Cover the belt drive on one side of a robot's wrist fork, a few hundred millimetres from a 350 A welding arc. All positions are from the wrist axis, x forward, z up; heights are above the cheek's flat face. The cheek runs from x = −472 to 58. Its M4 threads are at (−466, 14), (−461, 77), (−352, 110), (−217, 102), (−114, 79), (−17, 57), (51, −9), (−40, −43), (−144, −18), (−272, 11) and (−382, −24). Of two 44 mm pulleys, one turns on the axis, 15 mm high, and one 375 mm behind it, 10° up, 11.5 mm high on a shaft that ends at 14 mm. Round the axis, a 90 mm bearing cover and its screw heads stand 4 mm high. Fixtures pass close by, so stay within 35 mm and let nothing protrude. Make 600 a year.

So near the arc, a plastic cover would be scarred by spatter. Bent sheet can't follow this curved edge. I cast it in A356, in sand, since 600 a year doesn't pay for a die.

The cover is a shallow tray, 20 mm high, with the same outline as the cheek and 4 to 4.5 mm of wall, or 3.5 mm over the pulley on the axis. Its outer edge is rounded to 9 mm so that it slides off fixtures. Only the seam, the screw holes with their seats, and the rooms round the wrist axis are machined. One of these, 52 mm across, is milled to a depth that leaves 1.5 mm above the pulley, because a rough cast surface couldn't guarantee that gap. The other, 92 mm wide and 5 mm deep, clears the bearing cover.

Each of the eleven screws passes a 14 mm pillar that joins the wall. Its head sits in an 8 mm pocket, 4 mm below the flat top; on the pocket's outer side, the rounded edge brings the surface down about level with the head. The outside is painted.

The inner walls and the pillars have 1.5° of draft, opening toward the seam, because over 19 mm of cast depth a pattern with straight ones would tear the sand. The pillars grow from 14 mm at the seam to 14.8 mm at the roof. The outside leans in by the same angle, so the side walls stay 4.5 mm thick.

The model, in build123d:

```python
"""Far cheek cover. The wrist axis is at x = 980, z = 0; the cheek's flat face is at y = 88, and heights above it run along +y."""

import math
from collections import namedtuple
from functools import cache
from build123d import *

def polar(radius, angle):
    return radius * math.cos(math.radians(angle)), radius * math.sin(math.radians(angle))


def moved(points, to, angle=0):
    """Places or circles turned about the origin, then shifted."""
    c, s = polar(1, angle)
    return [(to[0] + c * u - s * v, to[1] + s * u + c * v, *rest) for u, v, *rest in points]


def rect(u0, u1, v0, v1, r):
    """An outline is a list of circles (u, v, r), counter-clockwise, joined by tangents. This one is a rounded rectangle."""
    return [(u0 + r, v0 + r, r), (u1 - r, v0 + r, r), (u1 - r, v1 - r, r), (u0 + r, v1 - r, r)]


def rounded(*corners):
    """The outline of a counter-clockwise polygon with corners (u, v, radius). Hollow corners get a negative radius."""
    circles = []
    for before, (u, v, r), after in zip(corners[-1:] + corners[:-1], corners, corners[1:] + corners[:1]):
        come, go = math.atan2(v - before[1], u - before[0]), math.atan2(after[1] - v, after[0] - u)
        turn = (go - come + math.pi) % math.tau - math.pi
        r = math.copysign(r, turn)
        du, dv = polar(r / math.cos(turn / 2), math.degrees(come + turn / 2) + 90)
        circles.append((u + du, v + dv, r))
    return circles


FOREARM_LENGTH = 980
WRIST = (FOREARM_LENGTH, 0)
DRAFT = math.tan(math.radians(1.5))
STOCK = 3  # on machined faces of castings
LEAD = 0.5
PITCH = {3: 0.5, 4: 0.7, 5: 0.8, 6: 1, 8: 1.25, 10: 1.5, 12: 1.75, 14: 2, 16: 2}
CLEAR = {3: 3.4, 4: 4.5, 5: 5.5, 6: 6.6, 8: 9, 10: 11, 12: 13.5, 14: 15.5}
Seat = namedtuple("Seat", "name side mouth floor d cored inner at fit island lead", defaults=(0, None, (0, 0), False, 0, LEAD))
Pad = namedtuple("Pad", "name side top level area corner", defaults=(0,))
Undercut = namedtuple("Undercut", "name side level points d width")
Track = namedtuple("Track", "name side top level start end width centre", defaults=(None,))
Holes = namedtuple("Holes", "name side level points kind d depth sink", defaults=(None,))
CHEEK_OUT = 88
COVER_OUT = 108
COVER_WALL = 4
FORK_SIDE = [(*WRIST, 58), *rounded((990, 57, 1), (715, 119, 420), (545, 113, 45), (508, 75, 45), (508, 0, 30), (535, -30, 20), (600, -32, 40), (672, 16, 130), (965, -57, 1))[1:-1]]
WAVE_D = 90
COVER_SCREWS = [(514, 14), (519, 77), (628, 110), (763, 102), (866, 79), (963, 57), (1031, -9), (940, -43), (836, -18), (708, 11), (598, -24)]
CHEEK_COVER_WORK = {way: [
    Pad("seam", inward, way * (CHEEK_OUT - STOCK - 1), way * CHEEK_OUT, (502, 1044, -64, 124)),
    Seat("pulley room", inward, way * (COVER_OUT - COVER_WALL - STOCK), way * (COVER_OUT - COVER_WALL + 0.5), 52, at=WRIST),
    Seat("room for the input cover", inward, way * CHEEK_OUT, way * (CHEEK_OUT + 5), WAVE_D + 2, 80, at=WRIST),
    Holes("screws", inward, way * CHEEK_OUT, COVER_SCREWS, "drill", CLEAR[4], 13),
    Holes("screw seats", outward, way * COVER_OUT, COVER_SCREWS, "flat", 8, 8)] for way, inward, outward in ((-1, "+Y", "-Y"), (1, "-Y", "+Y"))}
WAYS = {sign + axis: Vector(*[float(sign + "1") * (axis == a) for a in "XYZ"]) for sign in "+-" for axis in "XYZ"}


def spot(side, level, place=(0, 0)):
    """The point at that level along the side's axis."""
    k = "XYZ".index(side[-1])
    return Vector(*place[:k], level, *place[k:2])


def on(side, level, place=(0, 0), turn=0):
    """A location on a face, its z pointing out of the face."""
    return Plane(spot(side, level, place), x_dir=WAYS["+Y" if side[1] == "X" else "+X"], z_dir=WAYS[side]).location * Rot(0, 0, turn)


def arcs(circles, inset=0):
    """Start, middle and end of the arc that an outline takes round each of its circles."""
    circles = [(u, v, r - inset) for u, v, r in circles]
    normals = [math.atan2(b[1] - a[1], b[0] - a[0]) - math.acos((a[2] - b[2]) / math.dist(a[:2], b[:2])) for a, b in zip(circles, circles[1:] + circles[:1])]
    found = []
    for (u, v, r), come, go in zip(circles, normals[-1:] + normals, normals):
        sweep = (go - come) % math.tau if r > 0 else -((come - go) % math.tau)
        found.append([(u + r * math.cos(come + sweep * k), v + r * math.sin(come + sweep * k)) for k in (0, 0.5, 1)])
    return found


def sketch(axis, level, circles, inset=0):
    """The face inside an outline."""
    if len(circles) == 1:
        return Face(Wire.make_circle(circles[0][2] - inset, Plane(on("+" + axis[-1], level, circles[0]))))
    turns = [[spot(axis, level, p) for p in arc] for arc in arcs(circles, inset)]
    return Face(Wire([edge for a, b in zip(turns, turns[1:] + turns[:1]) for edge in (Edge.make_three_point_arc(*a), Edge.make_line(a[2], b[0]))]))


def slab(axis, circles, start, end, mode=Mode.ADD, inset=0):
    """Extrudes an outline from one level to another."""
    extrude(sketch(axis, start, circles, inset), abs(end - start), dir=spot(axis, end - start).normalized(), mode=mode)


def drafted(axis, circles, *levels, parting=0, true_at=None, inset=0, mode=Mode.ADD):
    """Lofts an outline through levels, widest at the parting and true to size at true_at."""
    spare = 0 if true_at is None else abs(true_at - parting)
    loft([sketch(axis, level, circles, inset + DRAFT * (abs(level - parting) - spare)) for level in levels], ruled=True, mode=mode)


def turned(axis, steps, at=(0, 0), mode=Mode.ADD, closed=False):
    """Revolves steps (level, diameter) about an axis through at: solid to the axis, or as a closed section."""
    if not closed:
        steps = [(steps[0][0], 0)] * bool(steps[0][1]) + list(steps) + [(steps[-1][0], 0)] * bool(steps[-1][1])
    section = Face(Wire.make_polygon([spot(axis, level, moved([polar(d / 2, 233)], at)[0]) for level, d in steps]))
    revolve(section, Axis(spot(axis, 0, at), WAYS["+" + axis[-1]]), mode=mode)


def rod(axis, d, start, end, at=(0, 0), mode=Mode.ADD, bore=0):
    """A cylinder or tube from one level to another."""
    turned(axis, [(start, bore), (start, d), (end, d), (end, bore)], at, mode, closed=True)


def bores(axis, points, d, start, end, mode=Mode.SUBTRACT):
    """A pattern of plain holes, or of pins."""
    extrude([sketch(axis, start, [(*p, d / 2)]) for p in points], abs(end - start), dir=spot(axis, end - start).normalized(), mode=mode)


def level_edges(part, axis, level):
    """The edges that lie at one level."""
    k = "XYZ".index(axis)
    return [e for e in part.edges() if all(abs(tuple(e @ t)[k] - level) < 0.001 for t in (0, 0.4, 1))]


def pilot_drill(holes):
    """Diameter and depth of the drill that opens these holes."""
    if holes.kind in ("tap", "nut"):
        return round(holes.d - PITCH[holes.d] + 0.001, 1), holes.depth + (2.5 if holes.kind == "tap" else 3.6) * PITCH[holes.d]
    return (holes.d - 0.2, holes.depth + 1) if holes.kind == "ream" else (holes.d, holes.depth)


def hole_steps(holes):
    """The section of one hole, below the face that it starts from."""
    drill, deep = pilot_drill(holes)
    full = holes.depth + (2 * PITCH[holes.d] if holes.kind == "nut" else 0)
    steps = [(abs(holes.sink[1] - holes.level), holes.sink[0]), (0, holes.sink[0])] if holes.sink else []
    steps += [(0, holes.d), (-full, holes.d)] + [(-full, drill), (-deep, drill)] * (drill < holes.d)
    return steps + [(-deep - 0.3 * drill * (holes.kind != "flat"), 0)]


def cutters(f):
    """The metal that one machined feature takes away, once for each of its places."""
    out = int(f.side[0] + "1")
    with BuildPart() as cutter:
        if isinstance(f, Pad):
            slab(f.side, rect(*f.area, f.corner or 1), f.level, f.top)
        elif isinstance(f, Track) and f.centre:
            first, last = (math.degrees(math.atan2(v - f.centre[1], u - f.centre[0])) for u, v in (f.start, f.end))
            middle = moved([polar(math.dist(f.start, f.centre), first + (last - first) % 360 / 2)], f.centre)[0]
            path = Wire([Edge.make_three_point_arc(*[spot(f.side, f.level, p) for p in (f.start, middle, f.end)])])
            extrude(Face(path.offset_2d(f.width / 2)), abs(f.top - f.level), dir=WAYS[f.side])
        elif isinstance(f, Track):
            slab(f.side, [(*f.start, f.width / 2), (*f.end, f.width / 2)], f.level, f.top)
        elif isinstance(f, Undercut):
            bores(f.side, f.points, f.d, f.level, f.level - out * f.width, Mode.ADD)
        elif isinstance(f, Seat):
            lead, outer, inner = f.mouth - out * f.lead, [(f.mouth, f.d)], [(f.mouth, f.island)]
            if f.fit and not f.island:
                outer = [(f.mouth, f.d + 2 * f.lead), (lead, f.d)]
            elif f.fit:
                inner = [(lead, f.island), (f.mouth, f.island - 2 * f.lead)]
            turned(f.side, [*outer, (f.floor, f.d), (f.floor, f.island), *inner], f.at, closed=True)
        else:
            turned("Z", hole_steps(f))
    return [on(f.side, f.level, p) * cutter.part for p in f.points] if isinstance(f, Holes) else [cutter.part]


def machine(features, tilt=0):
    """Cuts pads and seats, then holes, into the piece that is being built; tilt is that of the angle plate, about x."""
    for drilled in (False, True):
        tools = [Rot(-tilt, 0, 0) * tool for f in features if isinstance(f, Holes) == drilled for tool in cutters(f)]
        if tools:
            add(tools, mode=Mode.SUBTRACT, clean=False)


@cache
def cheek_cover_skin(way):
    with BuildPart() as skin:
        drafted("Y", FORK_SIDE, way * (CHEEK_OUT - STOCK), way * COVER_OUT, true_at=CHEEK_OUT)
        fillet(level_edges(skin, "Y", way * COVER_OUT), 9)
    return skin.part


@cache
def cheek_cover_room(way):
    with BuildPart() as room:
        drafted("Y", FORK_SIDE, way * (CHEEK_OUT - 2 * STOCK), way * (COVER_OUT - COVER_WALL), true_at=CHEEK_OUT, inset=COVER_WALL + 0.5)
        fillet(level_edges(room, "Y", way * (COVER_OUT - COVER_WALL)), 5)
        rod("Y", 48, way * (COVER_OUT - COVER_WALL - 1.5), way * COVER_OUT, WRIST, Mode.SUBTRACT)
        for place in COVER_SCREWS:  # pillars, thickest at the roof
            drafted("Y", [(*place, 7)], way * (CHEEK_OUT - 10), way * COVER_OUT, parting=way * COVER_OUT, true_at=way * CHEEK_OUT, mode=Mode.SUBTRACT)
    return room.part


way = 1

with BuildPart() as cover:
    add(cheek_cover_skin(way))
    add(cheek_cover_room(way), mode=Mode.SUBTRACT)
    machine(CHEEK_COVER_WORK[way])

result = cover.part
```
